- Front wall of the air box behind an H14 filter, in the side cabinet of a cleanroom air shower. The filter seals on it, and any leak here bypasses the filter.
- Datum: middle of the filter on the sealing face; mm.
- Filter: 610 x 610 x 70, slid in from the front onto a separate ledge. Gasket 606 square outside, 15 wide, squeezed from 5 to 3.6.
- Box walls behind: outer faces at ±300, top at +300. From -345 they taper to ±70 at -613, then run straight down to the lower deck at -643. A rib backs the gasket's lower run.
- Upper deck: +365.
- Four clamp posts, 12.7 in diameter, stand on the front at ±295 across and ±315 up.
- Cabinet partitions: ±343.
- Pressure behind: up to 250 Pa above the front.
- 400 a year, indoors.

This wall has to be airtight at its edges and flat under the gasket. I use uncoated DC01, 1.52 mm thick, because zinc would boil in the seam welds and leave pores. It is primed after welding and then painted with the cabinet.

The window is 576 square, the gasket's inner size. The plate reaches 303 each side, the gasket's outer edge, so all 15 mm of gasket lies on steel. That also leaves 3 mm outside the box walls for the seam.

The upper posts stand above the box's top, so the plate runs on past it to the upper deck and is welded there. Below, it follows the taper down to the lower deck.

Two flanges folded from the same sheet guide the filter with 2.5 mm a side. They are 500 long. Their lips flare by 30° and open the entry to nearly 10 mm a side. Laser cutting and a press brake make all this without a dedicated tool.

The part in build123d (millimetres):

```python
"""Box front."""

import math
from build123d import *

SHEET = 1.52
CORNER_R = 4  # of plates and openings
LIP = 22
SEAT_W = 30
SEAM_LOW, SEAM_HIGH = 662, 1730
LOWER_DECK, UPPER_DECK = SEAM_LOW + SEAT_W, SEAM_HIGH - SEAT_W
FILTER = 610
FILTER_LIP = 17
FILTER_Z = 1335
BOX_HALF, HOPPER_TOP, HOPPER_HALF, HOPPER_NECK, BOX_RIMS = 300, -345, 70, 30, (3, 6)
GUIDE_L = 500
GUIDE_PLAY = 2.5
FLARE = 14
FLARE_ANGLE = 30


def at_y(y):
    """Sketch plane with axes x, z; it faces -y."""
    return Plane.XZ.offset(-y)


def polar(radius, degrees, centre=(0, 0)):
    return centre[0] + radius * math.cos(math.radians(degrees)), centre[1] + radius * math.sin(math.radians(degrees))


def folded(points, t, radii=None):
    """Section of a folded sheet. The points lie on one face with the metal to their left; inside radii are t unless given."""
    near = [Vector(p) for p in points]
    normals = [Vector(a.Y - b.Y, b.X - a.X).normalized() for a, b in zip(near, near[1:])]
    corners = list(zip(normals, normals[1:]))
    far = [near[0] + normals[0] * t, *(p + (a + b) * (t / (1 + a.dot(b))) for p, (a, b) in zip(near[1:], corners)), near[-1] + normals[-1] * t]
    bends = [(r, a.cross(b).Z > 0) for r, (a, b) in zip(radii or [t] * len(corners), corners)]
    with BuildSketch() as section:
        with BuildLine():
            FilletPolyline(*near, radius=[r + t * left for r, left in bends])
            FilletPolyline(*far, radius=[r + t * (not left) for r, left in bends])
            Line(near[0], far[0])
            Line(near[-1], far[-1])
        make_face()
    face = section.face()
    return face if face.normal_at().Z > 0 else -face


def outline(*points):
    """A closed polygon as a face that looks up."""
    face = Face(Wire.make_polygon(points))
    return face if face.normal_at().Z > 0 else -face


def prism(plane, section, amount, both=False, mode=Mode.ADD):
    """Extrudes a section from a plane into the part being built."""
    extrude(plane * section, amount=amount, dir=plane.z_dir, both=both, mode=mode)


def box_line(rim=0):
    """Half the outline of the filter box and its hopper, about the filter's middle."""
    foot = LOWER_DECK - FILTER_Z
    return [(HOPPER_HALF + rim, foot), (HOPPER_HALF + rim, foot + HOPPER_NECK), (BOX_HALF + rim, HOPPER_TOP), (BOX_HALF + rim, BOX_HALF + rim)]


def box_outline(line):
    return outline(*line, *[(-x, z) for x, z in reversed(line)])


def box_plate(line, t):
    prism(at_y(0), box_outline(line), -t)


line, guide = box_line(BOX_RIMS[0]), FILTER / 2 + SHEET + GUIDE_PLAY
side = [polar(FLARE, FLARE_ANGLE - 90, (guide, -LIP)), (guide, -LIP), (guide, SHEET)]
with BuildPart() as seat:
    box_plate([*line[:-1], (line[-1][0], UPPER_DECK - FILTER_Z)], SHEET)
    prism(Plane.XY, folded([*side, *[(-x, y) for x, y in reversed(side)]], SHEET), GUIDE_L / 2, both=True)
    with BuildSketch(Plane.XZ):
        RectangleRounded(FILTER - 2 * FILTER_LIP, FILTER - 2 * FILTER_LIP, CORNER_R)
    extrude(amount=-SHEET, mode=Mode.SUBTRACT)

result = seat.part
```
